- Front end of a small servo motor: bolts it to the machine and carries the front bearing. Datum: mounting face, plus toward the motor; x across, y up.
- Machine: 40 j6 pilot, 2.1 mm high; four 5.8 mm holes on a 63 mm circle at 45°.
- Housing, 55 mm square with its corners cut away from 17 mm off each centre line for the mounting bolts' heads, meets it at 9 mm: 48 mm bore, 5 mm deep, O-ring 45 x 1.5; 2 mm dowel at (-9.8, -24.9).
- M3 screws from the front at (±13.8, 23.4) and (±23.4, -13.8), heads seated at 3.5 mm.
- Bearing 12 x 28 x 8 from 9.7 to 17.7 mm, sliding, with a 28 x 1 O-ring round it; washer and shim, 1.6 mm together, behind; 28 mm circlip ending at 9.3 mm; room ahead for a 28 x 7 seal.
- Shaft behind the bearing is 16 mm in diameter; winding starts at 21.7 mm.
- 252 N radial, 75 N thrust, 95 °C, coolant splash.
- 12,000 a year.

The bearing's position relative to the pilot decides how true the shaft runs. The 28 mm seat is therefore open from the front down to its shoulder at 19.3 mm, so it can be bored in the same clamping as the pilot. It is held to G7, which lets the bearing slide and also suits the later seal. Two grooves in it take the circlip and the O-ring.

At 12,000 a year a die pays, and A380 casts well in thin walls. The O-ring's groove leaves 6.6 mm of seat under the bearing, and the pressure there is only 252 / (28 x 6.6) = 1.4 MPa, so the metal between hub and rim is cored out to 3 mm from the mounting face, leaving four ribs. The hub's wall is about 3 mm. Blind cores 6 mm deep keep the lands without screws from becoming thick lumps that cast porous.

A 4.5 mm spigot with an O-ring groove centres and seals the housing. The screw heads sink 0.5 mm below the mounting face.

The part in CadQuery (millimetres):

```python
"""Front flange."""

import math
import cadquery as cq


def slope(degrees):
    return math.tan(math.radians(degrees))


FRAME = 55
DRAFT, CORE_DRAFT = 1, 2  # degrees on the die castings, outside and inside
POCKET_R = 1.3
FLOOR_R = 0.7
LEAD_IN = 0.5
BORE = 48
SPIGOT_D, SPIGOT_L, SPIGOT_INSIDE_D = BORE - 0.03, 4.5, 42.8
SEAL_GROOVE_D, SEAL_GROOVE_W, SEAL_LAND = 45.7, 2, 1
M3_CLEAR = 3.4
TIE_OUT = 23.4
TIE_ALONG = 13.8
TIE_HOLES = [(TIE_ALONG, TIE_OUT), (-TIE_ALONG, TIE_OUT), (-TIE_OUT, -TIE_ALONG), (TIE_OUT, -TIE_ALONG)]
TIE_SINK_D, TIE_SINK = 5.8, 3.5
DOWEL_HOLE = (-9.8, -24.9)
DOWEL_D = 2
FRONT_DOWEL_L = 8
DOWEL_OUT = 3.5
FLANGE_T, FLANGE_CORNER_R = 9, 4
BOLT_CIRCLE, BOLT_HOLE = 63, 5.8
PILOT_D = 40
PILOT_H = 2.1
FRONT_BEARING, FRONT_SEAT_D, FRONT_BEARING_AT, FRONT_FLOAT = (12, 28, 8), 28.02, 9.7, 0.4  # 6001 C3
COLLAR_AT = FRONT_BEARING_AT + FRONT_BEARING[2]
FRONT_CLIP = (29.4, 1.3, 1.2, 4.8, 2.9, 5.4)  # DIN 472 28: groove's diameter and width; the ring's thickness, lug, width and gap
FRONT_CLIP_END = FRONT_BEARING_AT - FRONT_FLOAT
CREEP_GROOVE_D = 29.65
CREEP_GROOVE_W = 1.4
CREEP_AT = 12.5
WAVE_H = 1.4
SHIM_T = 0.2
FRONT_SHOULDER_AT = COLLAR_AT + WAVE_H + SHIM_T
FLANGE_HUB_D, FLANGE_HUB_END, FLANGE_HUB_HOLE, FLANGE_FLOOR = 34, 21, 22, 3
RIB_T = 2
CORE_PIN_D, CORE_PIN_L = 2.8, 6  # blind cores that keep the thick lands sound


def turned(points):
    """A solid turned about z from its half section; the points are (radius, z)."""
    return cq.Workplane("XZ").polyline(points).close().revolve(360, (0, 0, 0), (0, 1, 0))


def spigot(root, way):
    """The outside of a spigot with its O-ring groove, from the root to the tip."""
    r, groove = SPIGOT_D / 2, SEAL_GROOVE_D / 2
    steps = [(r, 0), (r, SEAL_LAND), (groove, SEAL_LAND), (groove, SEAL_LAND + SEAL_GROOVE_W), (r, SEAL_LAND + SEAL_GROOVE_W),
             (r, SPIGOT_L - LEAD_IN), (r - LEAD_IN, SPIGOT_L)]
    return [(x, root + way * z) for x, z in steps]


def drilled(place, d, depth, start=0, way=1):
    """A blind hole with the drill's point, along z, as a solid to subtract."""
    hole = turned([(0, start), (d / 2, start), (d / 2, start + way * depth), (0, start + way * (depth + 0.3 * d))])
    return hole.translate((*place, 0))


def core_pin(face, way):
    """Drafted blind hole in a joint face, under the next piece's lands; it starts a little outside it."""
    r, lean = CORE_PIN_D / 2, slope(CORE_DRAFT)
    steps = [(0, -1), (r + lean, -1), (r - CORE_PIN_L * lean, CORE_PIN_L), (0, CORE_PIN_L)]
    return turned([(x, face + way * z) for x, z in steps])


def flange_pockets():
    """Four drafted pockets between hub, rim and ribs, with rounded floors."""
    outline = (
        cq.Sketch()
        .circle(SPIGOT_INSIDE_D / 2)
        .circle(FLANGE_HUB_D / 2 + LEAD_IN, mode="s")
        .rect(FRAME, RIB_T, mode="s")
        .rect(RIB_T, FRAME, mode="s")
        .vertices()
        .fillet(POCKET_R)
        .reset()
    )
    top = FLANGE_T + SPIGOT_L + 1
    return (
        cq.Workplane("XY", origin=(0, 0, top))
        .placeSketch(outline)
        .extrude(FLANGE_FLOOR - top, taper=CORE_DRAFT)
        .faces("<Z")
        .edges()
        .fillet(FLOOR_R)
    )


def flange_grooves():
    """Diameter and ends of the two grooves in the bearing seat."""
    return [(FRONT_CLIP[0], (FRONT_CLIP_END - FRONT_CLIP[1], FRONT_CLIP_END)), (CREEP_GROOVE_D, (CREEP_AT - CREEP_GROOVE_W / 2, CREEP_AT + CREEP_GROOVE_W / 2))]


seat, hub = FRONT_SEAT_D / 2, FLANGE_HUB_D / 2
flange = (
    cq.Workplane("XY", origin=(0, 0, FLANGE_T))
    .placeSketch(cq.Sketch().rect(FRAME, FRAME).vertices().fillet(FLANGE_CORNER_R).reset())
    .extrude(-FLANGE_T, taper=DRAFT)
)
flange = flange.union(turned([(0, -PILOT_H), (PILOT_D / 2 - LEAD_IN, -PILOT_H), (PILOT_D / 2, LEAD_IN - PILOT_H), (PILOT_D / 2, 0), (0, 0)]))

# spigot and bearing hub
flange = flange.union(turned([(0, FLANGE_T), *spigot(FLANGE_T, 1), (hub, FLANGE_T + SPIGOT_L), (hub, FLANGE_HUB_END), (0, FLANGE_HUB_END)]))

# pockets, and a blind core in each land that has no screw
flange = flange.cut(flange_pockets())
for x, y in TIE_HOLES:
    flange = flange.cut(core_pin(FLANGE_T, -1).translate((-x, -y, 0)))

# seal pocket and bearing seat, with the grooves for circlip and O-ring
flange = flange.cut(turned([(0, -PILOT_H), (seat + LEAD_IN, -PILOT_H), (seat, LEAD_IN - PILOT_H), (seat, FRONT_SHOULDER_AT), (FLANGE_HUB_HOLE / 2, FRONT_SHOULDER_AT),
                            (FLANGE_HUB_HOLE / 2, FLANGE_HUB_END), (0, FLANGE_HUB_END)]))
for d, (start, end) in flange_grooves():
    flange = flange.cut(cq.Workplane("XY", origin=(0, 0, start)).circle(d / 2).extrude(end - start))

# bolt, tie and dowel holes
flange = (
    flange
    .cut(cq.Workplane("XY").polarArray(BOLT_CIRCLE / 2, 45, 360, 4).circle(BOLT_HOLE / 2).extrude(FLANGE_T))
    .cut(cq.Workplane("XY").pushPoints(TIE_HOLES).circle(M3_CLEAR / 2).extrude(FLANGE_T))
    .cut(cq.Workplane("XY").pushPoints(TIE_HOLES).circle(TIE_SINK_D / 2).extrude(TIE_SINK))
    .cut(drilled(DOWEL_HOLE, DOWEL_D, FRONT_DOWEL_L - DOWEL_OUT + 1, FLANGE_T, -1))
)

result = flange
```
